A small robot for indoor floors drives on four metal wheels and steers by skidding, so its tyres are dragged sideways in every turn. Design the tyre.

- Rim: 89 mm diameter, 15 mm wide, edges chamfered 0.4 mm. In its middle is a groove 6 mm wide and 2.5 mm deep.
- Outside diameter 95 mm, which sets the robot's speed and ground clearance.
- Load: 24 N standing; when driving, 8.7 N with up to 0.45 N m of torque, and a sideways drag of 7 N.
- It must not creep round the rim or roll off it, and must go on by hand without glue, so that worn tyres can be changed.
- Good grip on smooth dry floors.
- Yearly need: 6,000.

Grip, and enough stretch to go over the rim by hand, lead to natural rubber, at 65 Shore A. It is pressed in a two-part mould that parts on the middle plane. The inner rib lies on that plane, so neither half of the mould has an undercut.

The seat is moulded at 88.2 mm, 0.8 mm under the rim, so the tyre sits stretched. At the peak, 0.45 N m is about 10 N at the rim. A rib 6.8 mm wide in the 6 mm groove is squeezed by 12%, and that grip carries the torque. The rib also stops the tyre from walking sideways off the rim in a turn. It is 1.8 mm high, so it doesn't touch the bottom of the 2.5 mm groove and the tyre seats fully on the rim.

The band is 3.4 mm thick, which makes it 95 mm outside as moulded; on the rim it grows by less than 1 mm. At 13.5 mm wide it stays 0.75 mm inside each face of the rim, on the cylindrical part. The tread's edges are rounded to 2.5 mm, so that they don't catch when the robot skids.

The part in build123d (millimetres):

```python
"""Tyre."""

from build123d import *

TYRE_D = 95
RIM_D = 89
TYRE_W, TYRE_EDGE_R = 13.5, 2.5
RIB_W, RIB_H, RIB_R = 6.8, 1.8, 0.8  # the groove squeezes the rib by 12%, which carries the torque
TYRE_STRETCH = 0.8  # moulded this much under the rim's diameter; the tread's growth on the rim is left out

seat = (RIM_D - TYRE_STRETCH) / 2
with BuildPart() as tyre:
    with BuildSketch(Plane.XZ) as section:
        with Locations((seat, 0)):
            Rectangle(TYRE_D / 2 - seat, TYRE_W, align=(Align.MIN, Align.CENTER))
        fillet(section.vertices().group_by(Axis.X)[-1], TYRE_EDGE_R)
        with Locations((seat, 0)):  # rib for the rim's groove
            RectangleRounded(2 * RIB_H, RIB_W, RIB_R)
    revolve(axis=Axis.Z)

result = tyre.part
```
